A solenoid oil valve, built 50,000 times a year, needs a housing whose 12 mm spool joins port P to A or B and the other to tank T, or shuts all four. From the centre of the ISO 4401-03 mounting face, P is at (-1.25, 10.4), A (7.55, 0), T (-1.25, -10.4) and B (-9.95, 0), and M5 screws at (20.25, ±15.5) and (-20.25, ±16.25); the spool slides 3 mm each way along x at z = 23, with 11 mm lands centred at x = ±9.5, its spring washers stop at x = ±24, and M20 x 1 solenoid tubes and 5 mm coil pegs (z = 5.5) enter the ends at x = ±35. Oil up to 70 °C flows at 50 L/min, with 315 bar at P, A and B and 160 at T; 27 N springs return the spool, and valves stand 50 mm apart. O-rings seal the ports (9.25 x 1.78 mm) and the solenoid tubes (17.17 x 1.78 mm), and two 2 mm grooved pins at (-28.3, -8.6) and (28.3, 8.6) hold the nameplate on top.

Five oil chambers have to surround one bore in a narrow block. Drilled from bar, they would need cross holes and plugs, so the body is a cored sand casting in GJL-300, then milled, honed and painted.

The chambers run T, B, P, A, T. At A and B, machined grooves 7 mm wide set the edges, so a core shifted by less than 1 mm can't change the timing. Each land overlaps them by 2 mm and opens 1 mm: π × 12 × 1 = 38 mm², or 22 m/s at 50 L/min.

Return oil enters only one tank chamber. Each bar of difference pushes the 113 mm² spool with 11 N, so 2.4 bar would match the 27 N spring. A cored arch, 14 × 5 mm, therefore joins the tank chambers over the spool, besides the bridge that leads both to port T.

The screws' 9.5 mm counterbores reach 21 mm from the middle. A width of 45 mm leaves 1.5 mm of iron beside them and fits the 50 mm stations.

The model, in CadQuery:

```python
"""Body."""

import cadquery as cq
from math import atan2, degrees, hypot, radians, tan

DRILL_POINT = 140
BODY_L, BODY_W, BODY_H, BODY_CHAMFER = 70, 45, 46, 0.5
END_X, AXIS_Z = BODY_L / 2, BODY_H / 2
BOLTS = [(20.25, -15.5), (-20.25, -16.25), (-20.25, 16.25), (20.25, 15.5)]  # ISO 4401-03, F1 to F4
BOLT_D, BOLT_HEAD_D, BOLT_HEAD_DEPTH = 5.5, 9.5, 9  # for M5 x 45
PORTS = {"P": (-1.25, 10.4), "A": (7.55, 0), "T": (-1.25, -10.4), "B": (-9.95, 0)}  # ISO 4401-03
PORT_D, PORT_DEPTH, PORT_SEAT_D, PORT_SEAT_DEPTH = 7, 10, 12.5, 1.4
PANEL_L, PANEL_H, PANEL_Z, PANEL_DEPTH, PANEL_R = 39.5, 10, 10, 1, 1.5  # recess for the port marks
BORE_D, CHAMBER_D, CHAMBER_W, CHAMBER_PITCH = 12, 18, 5, 9.5
EDGE_D, EDGE_W = 15, 7  # machined metering edges of chambers A and B
LOBE_W, LOBE_Z, CORE_R = 8, 9.5, 2.2  # cored ways from the chambers down to the ports
BRIDGE_X, BRIDGE_R, BRIDGE_W, BRIDGE_H, BRIDGE_Z = 9.25, 10.5, 4.8, 8.5, 9  # tank bridge round A and B
TANK_X, TANK_W, TANK_FOOT_W = BRIDGE_X + BRIDGE_R, 5, 9  # tank chambers
ARCH_W, ARCH_RISE, ARCH_R = 14, 15.5, 6  # cored way over the spool from one tank chamber to the other
SEAT_X = 24  # where the spring washers seat
NOSE_D, NOSE_PITCH, NOSE_TAP_DEPTH = 20, 1, 9.5  # M20 x 1
POLE_RING_SEAT_D = 20.4
POLE_RING_SEAT_W = 2.4
PEG_DROP = 17.5
PEG_HOLE_D = BOLT_D
PEG_HOLE_DEPTH = 3.5
RIVETS = [(-28.3, -8.6), (28.3, 8.6)]
RIVET_D = 2
RIVET_HOLE_DEPTH = 6
LEAD_IN = 0.4


def revolved(points):
    """A round piece about z, from the (diameter, length) points of its half section."""
    return (
        cq.Workplane("XZ")
        .polyline([(d / 2, z) for d, z in points])
        .close()
        .revolve(360, (0, 0, 0), (0, 1, 0))
    )


def drilled(d, depth):
    """A blind hole down from z = 0, with the drill's point."""
    return revolved([(0, 0), (d, 0), (d, -depth), (0, -depth - d / 2 / tan(radians(DRILL_POINT / 2)))])


def chamber(x, width, foot, foot_w):
    """A cored ring round the spool, with a way down to the point foot (y, z)."""
    y, z = foot[0], foot[1] - AXIS_Z
    section = (
        cq.Sketch()
        .circle(CHAMBER_D / 2)
        .push([(y / 2, z / 2)])
        .slot(hypot(y, z), foot_w, angle=degrees(atan2(z, y)))
        .reset()
        .clean()
    )
    return (
        cq.Workplane("YZ", origin=(x - width / 2, 0, AXIS_Z))
        .placeSketch(section)
        .extrude(width)
        .edges("not |X")
        .fillet(CORE_R)
    )


def tank_arch():
    """It keeps both ends of the spool at one pressure, so that the return flow can't hold it open."""
    outer_x, outer_z, outer_r = TANK_X + TANK_W / 2, ARCH_RISE + TANK_W / 2, ARCH_R + TANK_W / 2
    inner_x, inner_z, inner_r = TANK_X - TANK_W / 2, ARCH_RISE - TANK_W / 2, ARCH_R - TANK_W / 2
    return (
        cq.Workplane("XZ", origin=(0, ARCH_W / 2, AXIS_Z))
        .moveTo(-outer_x, 0)
        .vLineTo(outer_z - outer_r)
        .tangentArcPoint((outer_r, outer_r))
        .hLineTo(outer_x - outer_r)
        .tangentArcPoint((outer_r, -outer_r))
        .vLineTo(0)
        .hLineTo(inner_x)
        .vLineTo(inner_z - inner_r)
        .tangentArcPoint((-inner_r, inner_r))
        .hLineTo(inner_r - inner_x)
        .tangentArcPoint((-inner_r, -inner_r))
        .vLineTo(0)
        .close()
        .extrude(ARCH_W)
        .edges("not (|Y or <Z)")
        .fillet(CORE_R)
    )


def galleries():
    """The cored chambers T, B, P, A, T, and the bridge and the arch between the tank chambers."""
    outer_d, inner_d = 2 * BRIDGE_R + BRIDGE_W, 2 * BRIDGE_R - BRIDGE_W
    core = (
        cq.Workplane("XY", origin=(0, 0, BRIDGE_Z - BRIDGE_H / 2))
        .slot2D(2 * BRIDGE_X + outer_d, outer_d)
        .slot2D(2 * BRIDGE_X + inner_d, inner_d)
        .extrude(BRIDGE_H)
        .cut(cq.Workplane("XY").box(BODY_L, BODY_W, BODY_H, centered=(True, False, True)))
        .edges("not (|Z or >Y)")
        .fillet(CORE_R)
    )
    core = core.union(chamber(0, CHAMBER_W, (PORTS["P"][1], LOBE_Z), LOBE_W))
    for side in (-1, 1):
        core = core.union(chamber(side * CHAMBER_PITCH, CHAMBER_W, (0, LOBE_Z), LOBE_W))
        core = core.union(chamber(side * TANK_X, TANK_W, (0, BRIDGE_Z), TANK_FOOT_W))
    return core.union(tank_arch())


def panel_recess():
    return (
        cq.Workplane("ZX", origin=(PORTS["T"][0], -BODY_W / 2, PANEL_Z))
        .placeSketch(cq.Sketch().rect(PANEL_H, PANEL_L).vertices().fillet(PANEL_R))
        .extrude(PANEL_DEPTH, taper=15)
    )


def spool_cylinder(x, d, width):
    """A cylinder on the spool's axis, centred at x."""
    return cq.Workplane("YZ", origin=(x - width / 2, 0, AXIS_Z)).circle(d / 2).extrude(width)


depth, core_d = END_X - SEAT_X, NOSE_D - NOSE_PITCH
end_bore = revolved([
    (0, 0), (POLE_RING_SEAT_D + 2 * LEAD_IN, 0), (POLE_RING_SEAT_D, -LEAD_IN),
    (POLE_RING_SEAT_D, -POLE_RING_SEAT_W), (NOSE_D, -POLE_RING_SEAT_W), (NOSE_D, -NOSE_TAP_DEPTH),
    (core_d, -NOSE_TAP_DEPTH), (core_d, -depth), (BORE_D + 2 * LEAD_IN, -depth), (BORE_D, -depth - LEAD_IN),
    (0, -depth - LEAD_IN),
])
peg_hole = drilled(PEG_HOLE_D, PEG_HOLE_DEPTH).translate((PEG_DROP, 0, 0))

body = (
    cq.Workplane("XY")
    .box(BODY_L, BODY_W, BODY_H, centered=(True, True, False))
    .edges()
    .chamfer(BODY_CHAMFER)
    .cut(panel_recess())
    .cut(galleries())
    .cut(spool_cylinder(0, BORE_D, BODY_L))
)
for x in (-CHAMBER_PITCH, CHAMBER_PITCH):
    body = body.cut(spool_cylinder(x, EDGE_D, EDGE_W))

# the right solenoid, then the left one
for turn in (0, 180):
    for piece in (end_bore, peg_hole):
        body = body.cut(
            piece.rotate((0, 0, 0), (0, 1, 0), 90)
            .translate((END_X, 0, AXIS_Z))
            .rotate((0, 0, 0), (0, 0, 1), turn)
        )

port_hole = drilled(PORT_D, PORT_DEPTH).rotate((0, 0, 0), (1, 0, 0), 180)
for x, y in PORTS.values():
    body = body.cut(port_hole.translate((x, y, 0)))
    body = body.cut(cq.Workplane("XY").center(x, y).circle(PORT_SEAT_D / 2).extrude(PORT_SEAT_DEPTH))

body = (
    body.copyWorkplane(cq.Workplane("XY", origin=(0, 0, BODY_H)))
    .pushPoints(BOLTS)
    .cboreHole(BOLT_D, BOLT_HEAD_D, BOLT_HEAD_DEPTH)
)
for x, y in RIVETS:
    body = body.cut(drilled(RIVET_D, RIVET_HOLE_DEPTH).translate((x, y, BODY_H)))

result = body
```
